Heights are from the nut's foot, in mm.
- Job: turned by fingers on a strut's neck, it drives an M6 × 1 rod. 355 N; 0.33 N m.
- Neck: 10.44 diameter, entering from below. A 10.3 thrust plate bears at 4.5.
- Retaining ring: flat wire, 0.7 radial × 0.8, at 1.3. It swells to 11.84 diameter as the neck enters.
- Two 1.5 balls on 1.5 diameter springs, 4.3 from the axis, backed at 8.5.
- Two opposite threaded jaws, 3.95 wide × 3.5 high, at 23.5 and 24. They move outwards.
- Under each jaw: a leaf, 1.4 × 12, seated 3.5 from the axis.
- Sleeve: 8.8 bore, foot at 20, slides down to 14.4. Its 0.6 wire catch sits 0.9 above its foot and must hold at both ends.
- Clip-on band: from 9 to 19.6; bore 9.3, then 8.65 above 14.4.
- End piece: 8.3 bore, 3.2 deep, floor at 31.2.
- Wiped daily. 2,400 a year.

Nearly everything here is concentric, so the nut is turned from 303 bar in two chuckings. The windows are then broached and the keyways milled.

The knurled collar is 14.5 mm across and 9 mm high; 0.33 N m needs about 45 N at its rim. Inside it, a 10.5 mm skirt runs on the neck. An 11.95 mm groove gives the wire ring room to open and leaves a 1.3 mm wall. Two 1.6 mm pockets hold the balls and springs.

Above the collar, a 9.4 mm seat and an 8.75 mm stem give the band its grip. The windows are 4 × 3.55 mm, 0.05 mm over the jaws. With both windows cut, the stem keeps about 19 mm², so 355 N gives 19 MPa. The keyways for the leaves are 1.5 × 13.5 mm and leave 0.4 mm over the 6.2 mm rod bore.

Two V-grooves, 0.25 mm deep at 15.3 and 20.9 mm, hold the sleeve's catch open and shut. The 8.35 mm nose is a press fit for the end piece.

The model, in CadQuery:

```python
"""Nut. Knurled collar, band seat and jaw carrier in one; it turns on the neck of the body."""

import math
import cadquery as cq

EDGE = 0.3
BORE = 6.2
ROD_PITCH = 1
COLLAR_D, COLLAR_H = 14.5, 9
COLLAR_RIM = 2
SEAM_R = 0.5
SEAM_DEPTH = 0.3
SKIRT_D, SKIRT_H = 10.5, 4.5
SEAT_D, SEAT_TOP, STEM_D, STEM_TOP, NOSE_D, NUT_H = 9.4, 14.4, 8.75, 28, 8.35, 31.2
CLIP_Z = 1.3
NUT_GROOVE_W = 0.86
NUT_GROOVE_D = 11.95
CLICK_R = 4.3
POCKET_D = 1.6
POCKET_TOP = 8.5
WINDOW_W, WINDOW_H, WINDOW_Z = 4, 3.55, 23.5
WINDOWS = {0: WINDOW_Z, 180: WINDOW_Z + ROD_PITCH / 2}  # heading: height; half a pitch apart, so one kind of jaw serves both
SLEEVE_Z = 20
KEYWAY_W, KEYWAY_L, KEYWAY_X = 1.5, 13.5, 3.5
CATCH_Z = 0.9
CATCH_DEPTH = 0.25
CATCH_RAMP = 30


def half_section(*points):
    """A lathe section through (radius, z) points."""
    return cq.Workplane("XZ").polyline(points).close()


def catch_grooves():
    """The stem's two V-grooves as (radius, z) points, the lower one first."""
    r, half = STEM_D / 2, CATCH_DEPTH / math.tan(math.radians(CATCH_RAMP))
    return [[(r, z - half), (r - CATCH_DEPTH, z), (r, z + half)] for z in (SEAT_TOP + CATCH_Z, SLEEVE_Z + CATCH_Z)]


collar, skirt, bore = COLLAR_D / 2, SKIRT_D / 2, BORE / 2
low, high = CLIP_Z - NUT_GROOVE_W / 2, CLIP_Z + NUT_GROOVE_W / 2
opened, shut = catch_grooves()
section = half_section(
    (skirt + EDGE, 0), (collar - EDGE, 0), (collar, EDGE), (collar, COLLAR_H - EDGE), (collar - EDGE, COLLAR_H), (SEAT_D / 2, COLLAR_H), (SEAT_D / 2, SEAT_TOP),
    (STEM_D / 2, SEAT_TOP), *opened, *shut, (STEM_D / 2, STEM_TOP - EDGE), (NOSE_D / 2, STEM_TOP), (NOSE_D / 2, NUT_H - EDGE), (NOSE_D / 2 - EDGE, NUT_H), (bore, NUT_H), (bore, SKIRT_H),
    (skirt, SKIRT_H), (skirt, high), (NUT_GROOVE_D / 2, high), (NUT_GROOVE_D / 2, low), (skirt, low), (skirt, EDGE))
nut = section.revolve(360, (0, 0), (0, 1))

seam = (
    cq.Workplane("XZ")
    .moveTo(collar - SEAM_DEPTH + SEAM_R, COLLAR_H - COLLAR_RIM)
    .circle(SEAM_R)
    .revolve(360, (0, 0), (0, 1))
)
nut = nut.cut(seam)

for heading, z in WINDOWS.items():
    window = cq.Workplane("YZ", origin=(0, 0, z)).rect(WINDOW_W, WINDOW_H).extrude(collar)
    keyway = cq.Workplane("YZ", origin=(KEYWAY_X, 0, z)).slot2D(KEYWAY_L, KEYWAY_W, 90).extrude(collar)
    for tool in (window, keyway):
        nut = nut.cut(tool.rotate((0, 0, 0), (0, 0, 1), heading))

pockets = (
    cq.Workplane("XY", origin=(0, 0, SKIRT_H))
    .pushPoints([(0, side * CLICK_R) for side in (1, -1)])
    .circle(POCKET_D / 2)
    .extrude(POCKET_TOP - SKIRT_H)
)
nut = nut.cut(pockets)

result = nut
```
